Small job: a seat for a latch spring under a sheet steel lid. The lid's underside is z 0, and the spring's front end must bear at y 0, with y pointing forward, away from the spring (mm).

The spring is 6 outside, 4.6 inside, and its axis runs along y at z -6.5. It presses forward with 8 N at rest and 14 N when the latch is drawn. A 3.3 pin inside the spring passes the bearing face and moves up to 6.4 beyond it; it needs guiding loosely, without rubbing hard.

Behind, a sunk pocket in the lid comes to within 3.1 of the bearing face. Ahead there is at least 25 of free lid, and 15 of height below. The lid is coated after this piece is on, and its top must stay smooth. We use two per box, 10,000 a year.

An angle of 1 mm DC01 is enough, stamped in a progressive die and spot-welded to the lid, which keeps the top free of screw heads. A broad flat electrode on the top keeps the weld marks shallow there, and any that still show are dressed before coating. It is coated together with the lid.

The leg is 12 mm wide and hangs 10.8 mm down. At full draw the spring bends it with 14 x 6.5 = 91 N·mm; over a section modulus of 2 mm³ that is 46 MPa, well inside mild steel's yield.

The 4.4 mm hole leaves the pin about 0.5 mm all round, and the 6 mm spring, 4.6 mm inside, still bears on the metal with the full 0.7 mm of its wire. The hole's edge stays 2.3 mm from the bend, so folding does not pull it oval.

The foot runs 13 mm forward, away from the pocket, where the welding electrodes have room. The pin passes below it.

CAD program (OpenSCAD, mm):

```openscad
// Latch bracket. Seat of the spring and guide of the pin inside it. Origin: its corner under the lid.

$fn = 96;

HEIGHT = 43.4;
T = 1; // sheet
R = 1; // inside bend radius
RIM = HEIGHT - T;
POCKET_H = 1.5;
LATCH_Z = HEIGHT - POCKET_H;
TAIL_Z = -6;
BRACKET_W = 12;
BRACKET_FOOT = 13;
BRACKET_LEG = 10.8;
BRACKET_HOLE = 4.4;
BRACKET_HOLE_Z = LATCH_Z + TAIL_Z - RIM;
CORNER = 1.5; // of small stampings
EPS = 0.01;

// Arc about the centre of the bend
function bend(r, from, to, steps = $fn / 4) = [
    for (i = [0 : steps])
        let (a = from + (to - from) * i / steps)
        [R + T + r * cos(a), -(R + T) + r * sin(a)]
];

// Section of folded sheet
module section() {
    polygon(concat(
        [[BRACKET_FOOT, 0]],
        bend(R + T, 90, 180),
        [[0, -BRACKET_LEG], [T, -BRACKET_LEG]],
        bend(R, 180, 90),
        [[BRACKET_FOOT, -T]]
    ));
}

// Waste outside a rounded corner, its tip at the origin
module corner_waste() {
    linear_extrude(T + 2 * EPS)
        translate([-CORNER, -CORNER])
            difference() {
                square(CORNER + EPS);
                circle(CORNER);
            }
}

module bracket() {
    difference() {
        rotate([90, 0, 90])
            linear_extrude(BRACKET_W, center = true)
                section();

        for (side = [0, 1])
            mirror([side, 0, 0]) {
                translate([BRACKET_W / 2, BRACKET_FOOT, -T - EPS])
                    corner_waste();
                translate([BRACKET_W / 2, -EPS, -BRACKET_LEG])
                    rotate([-90, 0, 0])
                        corner_waste();
            }

        translate([0, -EPS, BRACKET_HOLE_Z])
            rotate([-90, 0, 0])
                cylinder(h = T + 2 * EPS, d = BRACKET_HOLE);
    }
}

bracket();
```
